- Lever through which a pushrod turns a drone's foam elevon. Each aircraft has two, so 400 a year.
- Datum: the elevon's hinge axis; y forward, z up, square to it.
- The elevon offers a flat seat facing down at z −22, 36.4 mm wide along the hinge and running from y −42.2 to −12.8.
- The pushrod's 2 mm pin must lie at y 0, z −32. The servo's arm is also 32 mm long, and both must turn through equal angles.
- The pin runs in a brass bush, 3 mm outside and 2.5 mm long. The rod's fork is 2.7 mm wide inside.
- At servo stall, 2.0 N m, the rod pulls or pushes with 62.5 N along y.
- The elevon moves 20° each way. The horn hangs in the open airstream.

Foam bears little pressure, so the rod's force has to spread. The foot is a plate of 36 × 29 × 2 mm, glued into the seat. The rod acts 10 mm below the glue, a moment of 625 N mm. Over the plate's 5,050 mm³ of section modulus that is 0.12 MPa, with 0.06 MPa of shear. At 20° of travel the rod also pulls square to the foot, 27.5 mm from its middle, and the peak rises to about 0.27 MPa.

The seat begins nearly 13 mm behind the hinge, but the pin belongs right under it. The arm therefore slants forward from the foot to an eye at y 0, z −32, which keeps the link 1:1.

The arm is 2.5 mm thick, to enter the fork with 0.2 mm of play. The eye's hole is 3.3 mm, which leaves glue room round the bush. At 62.5 N the nylon under the bush bears 62.5 / (3 × 2.5) = 8.3 MPa.

Foot and arm stand square to each other, so I sinter them as one piece in nylon, without a mould.

The model, in OpenSCAD:

```openscad
// Inner horn.

$fn = 96;

BOND = 0.15;
HORN_SEAT = -22;
HORN_FOOT = [[-18, 18], [-42, -13]];
ARM = 32;
LEVER = 2.5;
HORN_BUSH = 3;

eps = 0.01;

xs = HORN_FOOT[0];
ys = HORN_FOOT[1];

// A block between two values on each axis; r rounds its upright edges.
module block(xs, ys, zs, r = 0) {
    translate([xs[0], ys[0], zs[0]])
        linear_extrude(zs[1] - zs[0])
            offset(r = r) offset(delta = -r)
                square([xs[1] - xs[0], ys[1] - ys[0]]);
}

module lever() {
    difference() {
        translate([-LEVER / 2, 0, 0])
            rotate([90, 0, 90])
                linear_extrude(LEVER)
                    union() {
                        polygon([
                            [ys[1] - 0.5, HORN_SEAT - 1],
                            [ys[0] + 2, HORN_SEAT - 1],
                            [ys[0] + 2, HORN_SEAT - 3],
                            [-12, -ARM - 4],
                            [0, -ARM - 4],
                            [2, -ARM + 3.4]
                        ]);
                        translate([0, -ARM]) circle(4);
                    }
        translate([-LEVER / 2 - eps, 0, -ARM])
            rotate([90, 0, 90])
                cylinder(d = HORN_BUSH + 2 * BOND, h = LEVER + 2 * eps);
    }
}

union() {
    block(xs, ys, [HORN_SEAT - 2, HORN_SEAT], r = 4);
    lever();
}
```
